- Back of a soccer robot's torso. In a fall on the back it takes 800 N at each side.
- Datum: middle of the upper tray's rear edge, top face; y rearward, z up, mm.
- Trays: 121.7 wide, 56.55 over both, 1.5 (upper) and 2 thick, side lips 16 high. M3 nuts in their sides at y -6, z -10.5 and -46.05.
- Walls: 125.7 over their outer faces, ending at y -14.
- Heels: y -10, z -350. The battery's end, y 21, z -90, must stay 10 off the floor.
- It carries two rockers (cut-out 28.5 x 22), a 12 mm jack, a battery socket (18.6 x 11.2, two M3 at 25), a fuse holder (24 x 11), a board on two M3 28 apart, and an M4 clip for the camera's lead.
- Computer ports: 46 x 20, centred at z -42.7.
- Leads pass up and down behind the trays.
- 4 a year.

So many cut-outs on three faces, four times a year, call for a print: ABS, 2 mm thick, 1.8 at the sides.

The fall decides the shape. Two skids, 8 mm wide, reach to y 39, 15 mm beyond the back panel. A floor laid on heels and skids then passes about 12 mm behind the battery's end. Each skid runs forward to butt on both trays and their lips, about 60 mm² of edge: 800 / 60 = 13 MPa. The floor meets the skid's lower end first; if the lower tray takes it all, its 33 mm² see 24 MPa.

The battery socket and the fuse face down, out of the way of the floor. Collars 7 mm high guard the rockers.

The openings for leads are cut open toward the front, so the cover can be wired on the bench and pushed on over the looms. The board stands on two 8.5 mm bosses with inserts, before vent slots. A 6 mm thick lug on top takes the clip's screw, so that a pull on the camera's lead ends there.

The model, in build123d:

```python
"""Rear cover. The brief's datum lies at y 72, z 350.2 here; the deck is the upper tray, the pelvis the lower one."""

from build123d import *

SERVO_W = 35.6
FLANGE_SPAN = 31.5
DISC_SPAN = 41.8
DISC_FACE = DISC_SPAN / 2
FLANGE_FACE = FLANGE_SPAN / 2
FORK_T = 2
COVER_T = 2
M3_CLEAR = 3.4
M4_CLEAR = 4.5
INSERT_D = 4
SHORT_INSERT = 4
SEAM = 0.4
PRINT_SLIP = 0.2
THIGH = 93
SHIN = 93
SOLE_T = 6
FOOT_FORK_RISE = 34
YOKE_RISE = 31
ANKLE_Z = SOLE_T + FOOT_FORK_RISE
KNEE_Z = ANKLE_Z + SHIN
HIP_Z = KNEE_Z + THIGH
YAW_Z = HIP_Z + YOKE_RISE + DISC_FACE
PELVIS_Z = YAW_Z + FLANGE_FACE  # its underside
SHOULDER_Z, SHOULDER_DISC_X, DECK_GAP = 368.5, 66, 0.5
DECK_Z = SHOULDER_Z - SERVO_W / 2 - DECK_GAP  # its top; the deck slides out rearward under the shoulder servos
PITCH_X = SHOULDER_DISC_X - DISC_FACE
WALL_X = PITCH_X + FLANGE_FACE  # the walls' inner face
TORSO_X = WALL_X + FORK_T
FRAME_REAR = 72
WALL_REAR = 58
LIP_HOLE = 10.5
REAR_SCREW = 66
SCREW_LEVELS = (PELVIS_Z + LIP_HOLE, DECK_Z - LIP_HOLE)
BACK_Y = 96
SKID_W, SKID_H = 8, 15
PC_USB_X = 29
SWITCH_X = 40
SWITCH_Z = 331
SWITCH_CUT = (28.5, 22)
SWITCH_RIM, GUARD_H = (31, 25), 7  # a collar keeps turf off each rocker
STOP_HOLES = (28, 0)
STOP_AT, STOP_BOSS = (10, 333), (8.5, 5)  # the stop board stands on two bosses inside the back
VENT, VENT_PITCH = (22, 3), 6
JACK_X = -17
JACK_Z = 336
JACK_D = 12
INLET_SPOT = (-37, 86)
INLET_BODY = (18.6, 11.2)
INLET_SCREWS = (25, 0)
FUSE_SPOT = (39, 86)
FUSE_BODY = (24, 11, 12)
PORT_WINDOW, PORT_Z = (46, 20), 307.5
GATE_DEEP = 6.5
LEG_GATE = 6
CLIP_D = 3
CLIP_T = 1.2
CLIP_SCREW = 9.5
CLIP_Y, LUG_T, LUG_H = 76.5, 6, 13  # it holds the camera's lead over the computer's USB port, on a lug of the rear cover
LUG_X, CLIP_Z = PC_USB_X + CLIP_D / 2 + CLIP_T, DECK_Z + LUG_H / 2
NUTS = {2.5: (5, 2), 3: (5.5, 2.4), 4: (7, 3.2), 5: (8, 4.7)}


def grid(size, at=(0, 0)):
    """The corners of a hole pattern; two holes if one side is 0."""
    return sorted({(at[0] + i * size[0] / 2, at[1] + k * size[1] / 2) for i in (1, -1) for k in (1, -1)})


def round_holes(spots, d):
    with BuildSketch() as holes:
        with Locations(*spots):
            Circle(d / 2)
    return holes.sketch


front, height = WALL_REAR + SEAM, DECK_Z - PELVIS_Z
seat = (Align.CENTER, Align.MAX, Align.MIN)
with BuildPart() as cover:
    with Locations((0, BACK_Y, PELVIS_Z)):
        Box(2 * TORSO_X, BACK_Y - front, height, align=seat)
    with Locations((0, BACK_Y - COVER_T, PELVIS_Z + COVER_T)):
        Box(2 * (WALL_X + PRINT_SLIP), BACK_Y - front, height - 2 * COVER_T, align=seat, mode=Mode.SUBTRACT)
    with Locations((0, FRAME_REAR + SEAM, PELVIS_Z)):
        Box(2 * (WALL_X + PRINT_SLIP), BACK_Y - front, height, align=seat, mode=Mode.SUBTRACT)
    with Locations(*[(s * (TORSO_X - SKID_W / 2), BACK_Y + SKID_H, PELVIS_Z) for s in (1, -1)]):  # each skid butts on deck and pelvis
        Box(SKID_W, BACK_Y + SKID_H - FRAME_REAR, height, align=seat)
    fillet(cover.edges().filter_by(Axis.X).group_by(Axis.Y)[-1], SKID_W / 2)
    with Locations((0, FRAME_REAR, DECK_Z)):  # leads to the hub and the camera
        Box(2 * (TORSO_X - SKID_W), 2 * GATE_DEEP, 2 * COVER_T, mode=Mode.SUBTRACT)
    with Locations(*[(s * (TORSO_X - SKID_W - LEG_GATE / 2), FRAME_REAR, PELVIS_Z) for s in (1, -1)]):
        Box(LEG_GATE, 2 * GATE_DEEP, 2 * COVER_T, mode=Mode.SUBTRACT)
    with BuildSketch(Plane.XY.offset(PELVIS_Z)):  # the battery's socket and the main fuse face down, out of a fall's way
        with Locations(FUSE_SPOT):
            Rectangle(FUSE_BODY[0] + PRINT_SLIP, FUSE_BODY[1] + PRINT_SLIP)
        with Locations(INLET_SPOT):
            Rectangle(INLET_BODY[0] + 2 * PRINT_SLIP, INLET_BODY[1] + 2 * PRINT_SLIP)
        add(round_holes(grid(INLET_SCREWS, INLET_SPOT), M3_CLEAR))
    extrude(amount=COVER_T, mode=Mode.SUBTRACT)
    with BuildSketch(Plane.XY.offset(PELVIS_Z + COVER_T)):  # pockets for its nuts
        with Locations(*grid(INLET_SCREWS, INLET_SPOT)):
            Rectangle(NUTS[3][0], INLET_BODY[1])
            RegularPolygon(NUTS[3][0] / 2 + PRINT_SLIP, 6, major_radius=False, rotation=90, mode=Mode.SUBTRACT)
    extrude(amount=NUTS[3][1])
    with BuildSketch(Plane.XZ.offset(-BACK_Y)):
        with Locations((SWITCH_X, SWITCH_Z), (-SWITCH_X, SWITCH_Z)):
            RectangleRounded(SWITCH_RIM[1] + 1 + 2 * COVER_T, SWITCH_RIM[0] + 1 + 2 * COVER_T, COVER_T)
            Rectangle(SWITCH_RIM[1] + 1, SWITCH_RIM[0] + 1, mode=Mode.SUBTRACT)
    extrude(amount=-GUARD_H)
    with BuildSketch(Plane.XZ.offset(-BACK_Y)):
        with Locations((SWITCH_X, SWITCH_Z), (-SWITCH_X, SWITCH_Z)):
            Rectangle(SWITCH_CUT[1], SWITCH_CUT[0] + PRINT_SLIP)
        with Locations((JACK_X, JACK_Z)):
            Circle(JACK_D / 2 + PRINT_SLIP)
        with Locations((0, PORT_Z)):
            RectangleRounded(*PORT_WINDOW, 2)  # screen and network ports
        with Locations(STOP_AT):
            with GridLocations(VENT_PITCH, 0, 3, 1):
                SlotOverall(*VENT, rotation=90)
    extrude(amount=COVER_T, mode=Mode.SUBTRACT)
    bosses = Plane.XZ.offset(COVER_T + STOP_BOSS[1] - BACK_Y)
    extrude(bosses * round_holes(grid(STOP_HOLES, STOP_AT), STOP_BOSS[0]), amount=-STOP_BOSS[1])
    extrude(bosses * round_holes(grid(STOP_HOLES, STOP_AT), INSERT_D), amount=-SHORT_INSERT - 1.5, mode=Mode.SUBTRACT)
    with BuildSketch(Plane.YZ.offset(LUG_X)) as lug:  # for the camera lead's clip
        with Locations((BACK_Y, DECK_Z)):
            Rectangle(BACK_Y - FRAME_REAR - GATE_DEEP, LUG_H, align=(Align.MAX, Align.MIN))
        fillet(lug.vertices().group_by(Axis.Y)[-1], 3)
        add(round_holes([(CLIP_Y + CLIP_SCREW, CLIP_Z)], M4_CLEAR), mode=Mode.SUBTRACT)
    extrude(amount=LUG_T)
    extrude(Plane.YZ * round_holes([(REAR_SCREW, z) for z in SCREW_LEVELS], M3_CLEAR), amount=TORSO_X, both=True, mode=Mode.SUBTRACT)

result = cover.part
```
